We need the top housing of a model-helicopter servo. Heights in mm are from the base, x from the middle. It meets the lower housing at 21, outline 40x20, and takes four 2 mm thread-forming screws at 35.4x15.4, reaching 26.4. The lower housing's lip, 37.66x17.66 outside and cut away round the screws, reaches up inside to 23.7 and centres this part with 0.02 play a side. It hangs the servo in a 41x20.5 frame opening on rubber grommets, necks 4.8, at 49.5x10, mounting face at 25.1.

At x 10 a 6x10x3 bearing starts at 32.6 and pushes sideways with 400 N; its shaft passes through to a horn at 37.2. Pin bushes, 3.6x1.6, end at 34.1, at x -0.75 and -9.75. Gears below: 17.1 across up to 29.8 at x 10; 14.5 across up to 32.3 at x -0.75; 15.1 across up to 25.3, 9.6 up to 29.6 and 4.7 up to 32.3 at x -9.75.

A lug on the shaft, radius 7.3, width 2.4, at 29.8 to 32.1, must stop 95 degrees either side of +x at 1.35 N m. A 10.4x16.2 label goes on top. Yearly need: 20,000.

The bearing and both bushes are seated in this one part, and a single mould core forms all three seats, so no joint in the mould can shift them. Glass-filled nylon shrinks unevenly, so the core must be corrected after first shots, to hold their centres within 0.02 mm; the gears bear 0.05. PA6-GF30 gives the stiffness, with walls of about 1.15 mm.

The bearing seat is 0.05 mm tight in a 12.4 mm ring, with a relief over the inner ring so that it turns free. The bush pockets are 0.03 mm tight.

Two shoulders stop the lug. The load is 1.35 N m / 6.25 mm = 216 N on about 1.9 x 1.9 mm, or 60 MPa, so they stand on roof and side walls together. Each is cored, to keep the wall from sinking.

The ears are 2.4 mm thick, with a low rib between the slots. The slots open to the tips through a 2.7 mm throat, so the grommets slide in and stay. The shell is widest at the ears' underside, where the mould parts, and drafts both ways from there. Screw pilots are 1.75 mm, with a countersunk mouth.

The model, in build123d:

```python
"""Upper case."""

from math import radians, tan
from typing import NamedTuple
from build123d import *

class Teeth(NamedTuple):
    module: float
    count: int
    shift: float
    backlash: float  # comes off each tooth

    @property
    def tip_d(self):
        return self.module * (self.count + 2 + 2 * self.shift)

    @property
    def root_d(self):
        return self.module * (self.count - 2.5 + 2 * self.shift)


def centres(pinion, wheel):
    return pinion.module * (pinion.count + wheel.count) / 2


MOTOR_PINION, WHEEL_1 = Teeth(0.3, 12, 0.4, 0.025), Teeth(0.3, 48, -0.4, 0.04)
WHEEL_3 = Teeth(0.3, 47, -0.4, 0.022)
PINION_3, OUTPUT_WHEEL = Teeth(0.5, 10, 0.4, 0.02), Teeth(0.5, 33, -0.4, 0.02)
TRAVEL = 95  # each way, to the stops
OUTPUT_X = 10
CENTRE_X = OUTPUT_X - centres(PINION_3, OUTPUT_WHEEL)
MOTOR_X = CENTRE_X - centres(MOTOR_PINION, WHEEL_1)  # the second pin stands over the motor
BUSH_PRESS = 0.03
BEARING_PRESS = 0.05
ROOM = 0.2
MOUTH = 0.3
LENGTH, WIDTH, HEIGHT, CORNER_R = 40, 20, 36.6, 1.3
UPPER_SEAM = 21
SEAM_CHAMFER = 0.2
DRAFT = 0.6
WALL = 1.15
INSIDE_R = 0.4
SCREW_PITCH_X, SCREW_PITCH_Y, COLUMN_R = 35.4, 15.4, 2.05
SCREW_PILOT = 1.75
SCREW_CLEAR = 2.2
NOSE_Z, RIDGE_X, ROOF_Z = 30.4, -0.8, 34.6
TAIL_X, TAIL_Z = 16.5, 32.4
ROOF_EDGE_R, EDGE_R, RIDGE_R, TAIL_R = 0.7, 0.2, 12, 2
TOP_Z = 35  # of label pad, panel and pin boss
PAD_FRONT_X, PAD_BACK_X, PAD_W, PAD_R = -13.5, -1.1, 17.4, 0.8
PAD_SLANT, SIDE_SLANT = 33, 4
PANEL_FRONT_X, PANEL_BACK_X = 0.4, 17.7
NOTCH_D, PIN_BOSS_D = 6.2, 3.6
CONE_FOOT_D, CONE_TOP_D, CONE_R, SHAFT_HOLE_D = 13.6, 10.2, 0.6, 6.3
LABEL_X, LABEL_L, LABEL_W, LABEL_T, LABEL_R = -7.5, 10.4, 16.2, 0.1, 0.5
EAR_SPAN, EAR_W, EAR_Z, EAR_T = 54.2, 17.3, 25.1, 2.4
EAR_R, EAR_ROOT_R = 0.8, 0.7
MOUNT_PITCH_X, MOUNT_PITCH_Y, MOUNT_D, THROAT_W = 49.5, 10, 4.8, 2.7
RIB_SPAN, RIB_W, RIB_H = 49.6, 1.9, 1
CEILING_Z, PIN_TOP_Z = 32.6, 34.1
SEAT_RING_D, BUSH_BOSS_D = 12.4, 5.6
SHOULDER_W, SHOULDER_L, SHOULDER_Z, SHOULDER_CORE = 4.3, 3.6, 30.2, 1.6
PILOT_FLOOR = 1.3
BUSH_D = 3.6
BEARING_D = 10
BEARING_W = 3
UPPER_SEAT_D = BEARING_D - BEARING_PRESS
LUG_W = 2.4
ON_FLOOR = (Align.CENTER, Align.CENTER, Align.MIN)
HANGING = (Align.CENTER, Align.CENTER, Align.MAX)


def lean(height, angle=DRAFT):
    return height * tan(radians(angle))


def footprint(z, inset=0):
    with BuildSketch(Plane.XY.offset(z)) as sketch:
        RectangleRounded(LENGTH - 2 * inset, WIDTH - 2 * inset, CORNER_R - inset)
    return sketch.sketch


def room_outline(z, inset, column_r=COLUMN_R, corner_r=INSIDE_R):
    """The inside of the case, between the four screw columns."""
    end, side = LENGTH / 2 - inset, WIDTH / 2 - inset
    with BuildSketch(Plane.XY.offset(z)) as sketch:
        Rectangle(2 * end, 2 * side)
        with GridLocations(SCREW_PITCH_X + WIDTH, SCREW_PITCH_Y + WIDTH, 2, 2):
            RectangleRounded(2 * column_r + WIDTH, 2 * column_r + WIDTH, column_r, mode=Mode.SUBTRACT)
        fillet(sketch.vertices().filter_by(lambda v: abs(v.X) > end - 0.01 or abs(v.Y) > side - 0.01), corner_r)
    return sketch.sketch


def screw_places(z):
    return [(sx * SCREW_PITCH_X / 2, sy * SCREW_PITCH_Y / 2, z) for sx in (-1, 1) for sy in (-1, 1)]


def roof_profile(drop=0):
    """The upper case from the side."""
    end = LENGTH / 2
    with BuildSketch(Plane.XZ) as sketch:
        Polygon((-end, 0), (end, 0), (end, TAIL_Z - drop), (TAIL_X, ROOF_Z - drop), (RIDGE_X, ROOF_Z - drop),
                (-end, NOSE_Z - drop), align=None)
        for x, radius in ((RIDGE_X, RIDGE_R), (TAIL_X, TAIL_R)):
            fillet(sketch.vertices().filter_by_position(Axis.X, x - 0.1, x + 0.1), radius)
    return sketch.sketch


def plateau(front, back, front_slant, back_slant, foot_z, inset=0):
    """A level pad with slanted sides that stands out of the roof."""
    top_z = TOP_Z - inset
    with BuildPart() as pad:
        for z in (foot_z, top_z):
            x0, x1 = front + inset - lean(top_z - z, front_slant), back - inset + lean(top_z - z, back_slant)
            with BuildSketch(Plane.XY.offset(z)):
                with Locations(((x0 + x1) / 2, 0)):
                    RectangleRounded(x1 - x0, PAD_W - 2 * inset + 2 * lean(top_z - z, SIDE_SLANT), PAD_R)
        loft(ruled=True)
    return pad.part


def drafted(sketch, height, angle=DRAFT):
    """A level sketch extruded along Z; it narrows by the angle on its way."""
    base, solids = Plane.XY.offset(sketch.vertices()[0].Z), []
    for face in sketch.faces():
        solid = Solid.extrude(face.translate((0, 0, min(height, 0))), Vector(0, 0, abs(height)))
        walls = [f for f in solid.faces() if abs(f.normal_at().Z) < 0.5]
        solids.append(solid.draft(walls, base, angle if height > 0 else -angle))
    return Compound(solids)


def peg(x, z, d, height, angle=DRAFT, y=0):
    """A drafted boss or core pin, d across at z; a negative height hangs down."""
    return Solid.make_cone(d / 2, d / 2 - lean(abs(height), angle), abs(height), Plane((x, y, z), z_dir=(0, 0, height)))


def gear_room():
    """The hollow of the upper case."""
    with BuildPart() as room:
        add(drafted(room_outline(UPPER_SEAM, WALL), HEIGHT - UPPER_SEAM))
        extrude(roof_profile(WALL), amount=WIDTH, both=True, mode=Mode.INTERSECT)
        add(plateau(PAD_FRONT_X, PAD_BACK_X, PAD_SLANT, SIDE_SLANT, NOSE_Z - 0.6, WALL))
    return room.part


ear_top = EAR_Z + EAR_T
with BuildPart() as case:
    # Shell, widest at the underside of the ears
    add(drafted(footprint(EAR_Z), HEIGHT - EAR_Z))
    extrude(roof_profile(), amount=WIDTH, both=True, mode=Mode.INTERSECT)
    roof = case.faces().filter_by(lambda f: f.normal_at().Z > 0.5)
    rim = [e for f in case.faces() if 0 < f.normal_at().Z < 0.5 for e in f.edges() if e in roof.edges()]
    fillet(rim, ROOF_EDGE_R)
    add(drafted(footprint(EAR_Z), UPPER_SEAM - EAR_Z))
    chamfer(case.faces().sort_by(Axis.Z)[0].edges(), SEAM_CHAMFER)

    # Panel with its notch, label pad, pin boss, label recess and output cone
    with BuildPart() as panel:
        add(plateau(PANEL_FRONT_X, PANEL_BACK_X, SIDE_SLANT, PAD_SLANT, TAIL_Z - 0.2))
        with Locations((CENTRE_X, 0, TOP_Z)):
            Cylinder(NOTCH_D / 2, TOP_Z - NOSE_Z, align=HANGING, mode=Mode.SUBTRACT)
        fillet(panel.faces().sort_by(Axis.Z)[-1].edges(), EDGE_R)
    with BuildPart() as pad:
        add(plateau(PAD_FRONT_X, PAD_BACK_X, PAD_SLANT, SIDE_SLANT, NOSE_Z))
        with Locations((CENTRE_X, 0, TOP_Z)):
            Cylinder(PIN_BOSS_D / 2, WALL, align=HANGING)
        fillet(pad.faces().sort_by(Axis.Z)[-1].edges(), EDGE_R)
    with BuildSketch(Plane.XY.offset(TOP_Z)):
        with Locations((LABEL_X, 0)):
            RectangleRounded(LABEL_L + 0.2, LABEL_W + 0.2, LABEL_R)
    extrude(amount=-LABEL_T, mode=Mode.SUBTRACT)
    with Locations((OUTPUT_X, 0, TOP_Z)):
        Cone(CONE_FOOT_D / 2, CONE_TOP_D / 2, HEIGHT - TOP_Z, align=ON_FLOOR)
    fillet(case.faces().sort_by(Axis.Z)[-1].edges(), CONE_R)

    # Ears with their root blends, open slots and ribs
    with BuildPart() as ears:
        with BuildSketch(Plane.XZ) as side:
            with Locations((0, EAR_Z + EAR_T / 2)):
                Rectangle(EAR_SPAN, EAR_T)
                Rectangle(LENGTH - 0.1, EAR_T + 4 * EAR_ROOT_R)
            roots = side.vertices().filter_by(lambda v: abs(v.X) < LENGTH / 2 and EAR_Z - 0.1 < v.Y < ear_top + 0.1)
            fillet(roots, EAR_ROOT_R)
        extrude(amount=EAR_W / 2, both=True)
        fillet(ears.edges().filter_by(Axis.Z).filter_by(lambda e: abs(e.center().X) > MOUNT_PITCH_X / 2), EAR_R)
        with BuildSketch(Plane.XY.offset(EAR_Z)):
            with GridLocations(MOUNT_PITCH_X, MOUNT_PITCH_Y, 2, 2):
                Circle(MOUNT_D / 2)
            with GridLocations(EAR_SPAN, MOUNT_PITCH_Y, 2, 2):
                Rectangle(MOUNT_D, THROAT_W)
        extrude(amount=EAR_T, mode=Mode.SUBTRACT)
        tops = ears.edges().filter_by_position(Axis.Z, ear_top - 0.01, ear_top + 0.01)
        fillet(tops.filter_by(lambda e: abs(e.center().X) > LENGTH / 2 + EAR_ROOT_R), EDGE_R / 2)
    with BuildPart() as ribs:
        with BuildSketch(Plane.XY.offset(ear_top)):
            SlotOverall(RIB_SPAN, RIB_W)
        extrude(amount=RIB_H)
        fillet(ribs.faces().sort_by(Axis.Z)[-1].edges(), EDGE_R)

    # Hollow, with the bearing's ring, bosses for the pin bushes and two stop shoulders that stand on the side walls
    add(gear_room(), mode=Mode.SUBTRACT)
    add(peg(OUTPUT_X, CEILING_Z, SEAT_RING_D, WALL, -DRAFT))
    for x in (CENTRE_X, MOTOR_X):
        add(peg(x, CEILING_Z, BUSH_BOSS_D, PIN_TOP_Z - CEILING_Z + 0.1, -DRAFT))
    with BuildSketch(Plane.XY.offset(SHOULDER_Z), mode=Mode.PRIVATE) as shoulders:
        for way in (-1, 1):
            with Locations(Location((OUTPUT_X, 0), way * TRAVEL)):
                with Locations(((BEARING_D + SHOULDER_W) / 2 + 0.1, way * ((SHOULDER_L + LUG_W) / 2 + 0.02))):
                    RectangleRounded(SHOULDER_W, SHOULDER_L, INSIDE_R / 2)
                    with Locations((SHOULDER_CORE / 2, 0)):  # cored, so that the side wall doesn't sink
                        Circle(SHOULDER_CORE / 2, mode=Mode.SUBTRACT)
        with Locations((CENTRE_X, 0)):
            Circle(WHEEL_3.tip_d / 2 + 1.5 * ROOM, mode=Mode.SUBTRACT)
    add(drafted(shoulders.sketch, ROOF_Z - WALL / 2 - SHOULDER_Z, -DRAFT))

    # Bearing seat with a relief over the inner ring, bush pockets and the screws' pilot holes
    with Locations((OUTPUT_X, 0, CEILING_Z)):
        Cylinder(UPPER_SEAT_D / 2, BEARING_W, align=ON_FLOOR, mode=Mode.SUBTRACT)
        Cone((UPPER_SEAT_D + MOUTH) / 2, UPPER_SEAT_D / 2, MOUTH, align=ON_FLOOR, mode=Mode.SUBTRACT)
        Cylinder(UPPER_SEAT_D / 2 - 0.8, BEARING_W + 0.15, align=ON_FLOOR, mode=Mode.SUBTRACT)
        Cylinder(SHAFT_HOLE_D / 2, HEIGHT - CEILING_Z, align=ON_FLOOR, mode=Mode.SUBTRACT)
    with Locations((CENTRE_X, 0, CEILING_Z), (MOTOR_X, 0, CEILING_Z)):
        Cylinder((BUSH_D - BUSH_PRESS) / 2, PIN_TOP_Z - CEILING_Z, align=ON_FLOOR, mode=Mode.SUBTRACT)
        Cone((BUSH_D + MOUTH) / 2, (BUSH_D - BUSH_PRESS) / 2, MOUTH, align=ON_FLOOR, mode=Mode.SUBTRACT)
    for x, y, z in screw_places(UPPER_SEAM):
        add(peg(x, z, SCREW_PILOT, (NOSE_Z if x < 0 else TAIL_Z) - PILOT_FLOOR - z, y=y), mode=Mode.SUBTRACT)
        with Locations((x, y, z)):
            Cone(SCREW_CLEAR / 2, SCREW_PILOT / 2, 2 * MOUTH, align=ON_FLOOR, mode=Mode.SUBTRACT)

result = case.part
```
